Left arm of a toy tyrannosaur, 200,000 a year. A child turns it by hand, and it has to stay where it is put.

It turns on a flat pad on the chest. Datum: the pad's face on the shoulder axis. A 6.25 mm hole runs 4.7 mm inward through the pad and its bush. A coil spring, 7.6 mm across, stands on the bush's inner end and pushes inward with 6 N when it is 4 mm long. The arm must hold the spring's far end at that length.

Two curved slots in the pad, fore and aft, lie at 7 mm radius. They are 2.45 mm wide and 2.2 mm deep, and the centres of their round ends are 44° either side of level. Travel must stop at ±30°.

The arm may take 30 N across the shoulder. Its inner side faces the body and is hardly seen. No sharp points.

Since the inner side is hidden, the arm can be one ABS injection moulding, open toward the body. That saves a second shell and a joint. Forearm and hand are cored to walls of about 1.5 mm; the elbow, which doesn't bend, has a 6 mm core of its own. The shoulder as drawn is too thick: some 4.3 mm of ABS lies under its raised plate, nearly 5 mm between the hollow round the peg's root and the shoulder's front, and over 6 mm between that hollow and the elbow's core. So are the claws, which are solid and some 4.4 mm thick. That would leave sink marks on the outer face and slow the cycle, so before a tool is made the core must reach into all these places and leave no more than 2.5 mm.

A 6 mm peg runs through the bush and ends 8.7 mm inside the pad's face, 4 mm past the bush. A washer-head screw in its end holds the spring. With 30 N at the outermost plate, 14 mm from the pad, the peg sees 420 N·mm on 21 mm³, or 20 MPa; ABS yields at about 40.

A collar round the peg rubs on the pad. Collar and spring together give 2 x 0.3 x 6 N x 3.5 mm = 13 mN·m, far more than the weight of so small an arm. Two curved lugs, 2.2 mm wide and spanning ±15°, meet the slots' ends at 30°.

The model, in CadQuery:

```python
"""Left arm. The origin lies on the shoulder axis, 0.3 mm outward of the pad's face; -y points outward, -x forward and z up."""

import math
import cadquery as cq


def polar(at, distance, degrees):
    """The place in the side view that lies at a distance and an angle from another."""
    return at[0] + distance * math.cos(math.radians(degrees)), at[1] + distance * math.sin(math.radians(degrees))


WALL = 1.5
DRAFT, PIN_DRAFT = 2, 0.6  # degrees: on armour and walls; on posts and holes
ARM_BOSSES = {
    "shoulder frame": ((-9.5, 6.5, 8.5), (-2.5, 6.5, 11), (5, 5.5, 10), (5, -1, 10.5), (0.5, -10.5, 10.5), (-5, -9, 10.5), (-11, -6.5, 9), (-10.5, 1, 9)),
    "shoulder plate": ((-5.5, 6, 12.5), (2.5, 5, 12.5), (2, -2.5, 13), (-1, -9, 12), (-6.5, -7.5, 12), (-6.5, -2.5, 13), (-8, 6, 9.5), (-9.5, -5.5, 10)),
    "shoulder front": ((-11, 4, 0.5), (-10, 5, 5), (-9.5, 1, 7), (-10, -7, 7), (-10.5, -7, 0.5), (-11, -2.5, 0.5), (-11, -0.5, 5), (-11, -6, 5), (-7, -0.5, 7)),
    "elbow": ((-7, -8.5, 7), (0, -8.5, 9), (1.5, -14.5, 9), (-4, -19, 9), (-7.5, -13.5, 7), (-10, -6, 5.5), (-11, -10, 5.5)),
    "forearm": ((-20, -16, 0.5), (-10.5, -7.5, 0.5), (-19.5, -14, 6.5), (-9.5, -8, 6.5), (-20.5, -16.5, 10.5), (-9.5, -11, 10.5),
                (-5.5, -18, 10.5), (-18.5, -23, 10.5)),
    "wrist": ((-22, -15.5, 0.5), (-20, -13.5, 6.5), (-25.5, -17.5, 11), (-22, -16, 11.5), (-18, -24, 11.5), (-21.5, -25.5, 11), (-22.5, -15.5, 6.5)),
    "hand": ((-26, -15.5, 0.5), (-26.5, -17, 6), (-29.5, -19, 10), (-23.5, -18.5, 10), (-22, -24.5, 10), (-29, -24.5, 10), (-21.5, -16.5, 5)),
}
SHOULDER_TAB = ((-4.5, 5), (-0.5, 5), (-0.5, 0.5), (-4.5, 0.5))
SHOULDER_STEP = ((-6.2, -3), (1.2, -4), (-1.2, -8.4), (-6.2, -7.2))
FOREARM_PLATE = ((-18.5, -14.1), (-11, -9.7), (-11, -11.3), (-18.8, -15.3))
CLAW_JOINT = ((-37, -27.2), (-30.5, -27.2), (-30.5, -27.8), (-37, -27.8))
UPPER_CLAW = ((-24.5, -17), (-31.5, -15), (-37.5, -16), (-41, -18.5), (-40.7, -21), (-41.5, -23.5), (-39.5, -26.5), (-37.5, -26), (-37.5, -22),
              (-34.5, -20), (-25, -20.5))
LOWER_CLAW = ((-27, -19), (-32.5, -20), (-35, -24), (-36, -28), (-34, -32), (-31.5, -31.5), (-31.5, -27.5), (-30.5, -24.5), (-26, -24))
ELBOW_AT = (-3, -15)
SHOULDER_Y = 24.5
SHOULDER_D, SHOULDER_DOME = 23, 10.5
LEAD = 0.3  # the chamfer that leads a spigot, peg or shaft into its hole
PILOT_D = 1.9
RIB = 1.3  # a rib's thickness
DEEP = 34  # deeper than any shell
PAD_FACE = 24.2
PAD_WALL = 2.2
BUSH_END = 19.5
ARM_SPRING = {"wire": 0.6, "outer": 7.6, "active_coils": 2.5, "free_length": 8, "fitted_length": 4}  # draws the arm onto its pad with 6 N
ARM_PEG_D, ARM_PEG_END = 6, BUSH_END - ARM_SPRING["fitted_length"]
LOWER_CLAW_RELIEF = ((-30, -21.3), (-36.5, -21.3), (-37, -33), (-30, -33))  # parts the two claws
WRIST_RIB = ((-22.5, -24), (-23.5, -16))  # parts the hollows of wrist and hand
STOP_RADIUS = 7
STOP_W = 2.2
STOP_ARC = 15


def area_of(outline):
    return sum(a[0] * b[1] - b[0] * a[1] for a, b in zip(outline, (*outline[1:], outline[0]))) / 2


def inset(outline, by):
    """The outline moved inward by a distance, with mitred corners."""
    turn, out = math.copysign(1, area_of(outline)), []
    for k, p in enumerate(outline):
        a, b = outline[k - 1], outline[(k + 1) % len(outline)]
        (ux, uz), (vx, vz) = (((q[0] - r[0]) / math.dist(q, r), (q[1] - r[1]) / math.dist(q, r)) for q, r in ((p, a), (b, p)))
        mitre = turn * by / (1 + ux * vx + uz * vz)
        out.append((p[0] - (uz + vz) * mitre, p[1] + (ux + vx) * mitre))
    return out


def ring(outline, depth):
    """The outline at a depth."""
    return cq.Wire.makePolygon([(x, -depth, z) for x, z in outline], close=True)


def prism(outline, low, high, draft=DRAFT, true_at=0):
    """The outline drawn from one depth to another, narrowing outward by its draft."""
    return cq.Solid.makeLoft([ring(inset(outline, (depth - true_at) * math.tan(math.radians(draft))), depth) for depth in (low, high)], True)


def post(at, d, low, high, draft=PIN_DRAFT):
    """A round post or hole across the body: d at the depth low, narrowing toward high."""
    taper = abs(high - low) * math.tan(math.radians(draft))
    plane = cq.Plane(origin=(at[0], -low, at[1]), xDir=(0.6, 0, 0.8), normal=(0, low - high, 0))
    return cq.Solid.makeCone(d / 2, d / 2 - taper, abs(high - low)).moved(plane.location)


def spigot(at, d, root, tip):
    """A post with a lead-in at its tip, which points toward the body."""
    return cq.Workplane(obj=post(at, d, root, tip)).edges(">Y").chamfer(LEAD)


def scale_on(outline, depth_of, rise=0.5):
    """A small bevelled scale on a face whose depth is given by a function of x and z."""
    x0, z0 = (sum(v) / len(outline) for v in zip(*outline))
    at = depth_of(x0, z0)
    dx, dz = depth_of(x0 + 0.5, z0) - depth_of(x0 - 0.5, z0), depth_of(x0, z0 + 0.5) - depth_of(x0, z0 - 0.5)
    bevel = 0.7 / max(math.hypot(x - x0, z - z0) for x, z in outline)

    def section(up, size):
        offsets = [((x - x0) * size, (z - z0) * size) for x, z in outline]
        return cq.Wire.makePolygon([(x0 + u, -(at + up + dx * u + dz * v), z0 + v) for u, v in offsets], close=True)

    return cq.Solid.makeLoft([section(-1.2, 1 + bevel / 2), section(-0.25, 1 + bevel / 3), section(rise, 1 - bevel * 0.7)], True)


def cross(a, b, c):
    """The normal of the triangle a, b, c, as long as twice its area."""
    ux, uy, uz = b[0] - a[0], b[1] - a[1], b[2] - a[2]
    vx, vy, vz = c[0] - a[0], c[1] - a[1], c[2] - a[2]
    return uy * vz - uz * vy, uz * vx - ux * vz, ux * vy - uy * vx


def wrap(flat, normal):
    """The outermost of some points in a plane, in order."""
    loop = [min(flat)]
    while True:
        here = ahead = loop[-1]
        for p in flat:
            turn = sum(u * v for u, v in zip(cross(here, ahead, p), normal))
            if turn < -1e-9 or (turn < 1e-9 and math.dist(here, p) > math.dist(here, ahead)):
                ahead = p
        if ahead == loop[0]:
            return loop
        loop.append(ahead)


def hull(points):
    """The convex solid round a set of points."""
    sides = {}
    for i, a in enumerate(points):
        for j in range(i):
            for k in range(j):
                normal = cross(a, points[j], points[k])
                size = math.hypot(*normal)
                if size < 1e-6:
                    continue
                nx, ny, nz = (v / size for v in normal)
                heights = [nx * (x - a[0]) + ny * (y - a[1]) + nz * (z - a[2]) for x, y, z in points]
                if max(heights) < 1e-6 or min(heights) > -1e-6:
                    sides[tuple(p for p, h in zip(points, heights) if abs(h) < 1e-6)] = (nx, ny, nz)
    faces = [cq.Face.makeFromWires(cq.Wire.makePolygon(wrap(flat, normal), close=True)) for flat, normal in sides.items()]
    return cq.Solid.makeSolid(cq.Shell.makeShell(faces))


def gem(corners, root=-0.5):
    """A faceted boss through its corners (x, z, depth), drafted down to the depth root."""
    spread = [(math.cos(a) * math.tan(math.radians(1.5 * DRAFT)), math.sin(a) * math.tan(math.radians(1.5 * DRAFT))) for a in (0.3, 1.9, 3.4, 5)]
    feet = [(x + dx * (depth - root), -root, z + dz * (depth - root)) for x, z, depth in corners for dx, dz in spread]
    return hull([(x, -depth, z) for x, z, depth in corners] + feet)


def cored(solid, wall=WALL):
    """The room inside a faceted boss, open at its root."""
    room = cq.Workplane(obj=solid)
    for face in sorted(solid.Faces(), key=lambda f: f.Area(), reverse=True):
        normal = face.normalAt()
        if normal.y < 0.99 and face.Area() > 1:
            plane = cq.Plane(origin=face.Center() - normal * wall, normal=normal)
            room = room.cut(cq.Workplane(plane).box(200, 200, 100, centered=(True, True, False)))
    return room.translate((0, 0.1, 0))


def depth_on(solid):
    """The depth of a solid's face, as a function of x and z."""
    return lambda x, z: max(-v.Y for v in cq.Edge.makeLine(cq.Vector(x, 0, z), cq.Vector(x, -DEEP, z)).intersect(solid).Vertices())


def bevelled(outline, low, high, bevel):
    """A drafted block on the outline with a bevel round its face."""
    lean = math.tan(math.radians(DRAFT)) * (high - bevel - low)
    return cq.Solid.makeLoft([ring(inset(outline, -lean), low), ring(outline, high - bevel), ring(inset(outline, bevel), high)], True)


def button(at, d, low, high, edge):
    """A round stud with a softened edge."""
    return cq.Workplane(obj=post(at, d, low, high, DRAFT)).edges("<Y").fillet(edge)


def dome(d, high, base):
    """A dome that rises outward from the plane of the arm's inner face."""
    return (
        cq.Workplane("XY")
        .bezier([(d / 2, -base), (d / 2 - 0.5, -high * 0.65), (d * 0.3, -high), (0, -high)])
        .lineTo(0, -base)
        .close()
        .revolve(360, (0, 0, 0), (0, 1, 0))
        .rotate((0, 0, 0), (0, 1, 0), -50)
    )


def arm_skin(gems):
    skin = dome(SHOULDER_D, SHOULDER_DOME, -0.8)
    for boss in gems.values():
        skin = skin.union(boss)
    return (
        skin.union(bevelled(SHOULDER_TAB, 11, 13.8, 0.4))
        .union(bevelled(SHOULDER_STEP, 11, 13.4, 0.4))
        .union(scale_on(FOREARM_PLATE, depth_on(gems["forearm"]), 0.8))
        .union(button(ELBOW_AT, 9.4, -0.3, 11.3, 0.6))
        .union(button(ELBOW_AT, 4.8, 10, 12.2, 0.5))
        .union(bevelled(UPPER_CLAW, -0.6, 4.3, 0.7))
        .union(bevelled(LOWER_CLAW, -0.4, 9.5, 0.7))
        .cut(prism(CLAW_JOINT, 9, 10, -10 * DRAFT, 9.5))
    )


def box(at, way, start, end, width):
    """A rectangle in the side view that runs from start to end along a way."""
    return [polar(polar(at, along, way), aside * width / 2, way + 90) for along, aside in ((start, -1), (end, -1), (end, 1), (start, 1))]


def rib(start, end, low=-0.5, thick=RIB):
    way = math.degrees(math.atan2(end[1] - start[1], end[0] - start[0]))
    return prism(box(start, way, 0, math.dist(start, end), thick), low, DEEP, -PIN_DRAFT, low)


def slot(at, radius, first, last, width, low, high):
    """A slot with round ends along an arc of the side view."""
    inner, outer, middle = radius - width / 2, radius + width / 2, (first + last) / 2
    return (
        cq.Workplane("XZ", origin=(0, -low, 0))
        .moveTo(*polar(at, outer, first))
        .threePointArc(polar(at, outer, middle), polar(at, outer, last))
        .threePointArc(polar(polar(at, radius, last), width / 2, last + 90), polar(at, inner, last))
        .threePointArc(polar(at, inner, middle), polar(at, inner, first))
        .threePointArc(polar(polar(at, radius, first), width / 2, first - 90), polar(at, outer, first))
        .close()
        .extrude(high - low)
    )


def arm_half():
    """The arm is one shell, open toward the body."""
    peg_end = SHOULDER_Y - ARM_PEG_END
    gems = {name: gem(corners) for name, corners in ARM_BOSSES.items()}

    hollow = dome(SHOULDER_D - 2 * WALL, SHOULDER_DOME - WALL, -1.2)
    for name in ("forearm", "wrist", "hand"):
        hollow = hollow.union(cored(gems[name]))
    hollow = (
        hollow.union(cored(gems["shoulder frame"]).intersect(cq.Workplane(obj=post((0, 0), 2 * STOP_RADIUS, -1, DEEP))))
        .union(post(ELBOW_AT, 9.4 - 2 * WALL, -1.1, 11.3 - WALL, DRAFT))
        .union(prism(LOWER_CLAW_RELIEF, -1.3, 5.1))
    )
    stop_wall = cq.Workplane(obj=post((0, 0), 2 * STOP_RADIUS + STOP_W + 0.2, -0.5, DEEP, -PIN_DRAFT)).cut(
        post((0, 0), 2 * STOP_RADIUS - STOP_W - 0.2, -1, DEEP + 1)
    )
    hollow = hollow.cut(post((0, 0), ARM_PEG_D + 1.6, -0.5, DEEP, -PIN_DRAFT)).cut(rib(*WRIST_RIB)).cut(stop_wall)

    shell = (
        arm_skin(gems)
        .cut(hollow)
        .cut(cq.Workplane("XY").box(400, 5, 400).translate((0, 2.5, 0)))
        .union(post((0, 0), ARM_PEG_D + 1.5, 0.5, PAD_FACE - SHOULDER_Y))
        .union(spigot((0, 0), ARM_PEG_D, 0, -peg_end))
    )
    for way in (0, 180):
        shell = shell.union(slot((0, 0), STOP_RADIUS, way - STOP_ARC, way + STOP_ARC, STOP_W, PAD_FACE - PAD_WALL - SHOULDER_Y, 0.5))
    return shell.cut(post((0, 0), PILOT_D, -peg_end, SHOULDER_DOME - WALL))


result = arm_half()
```
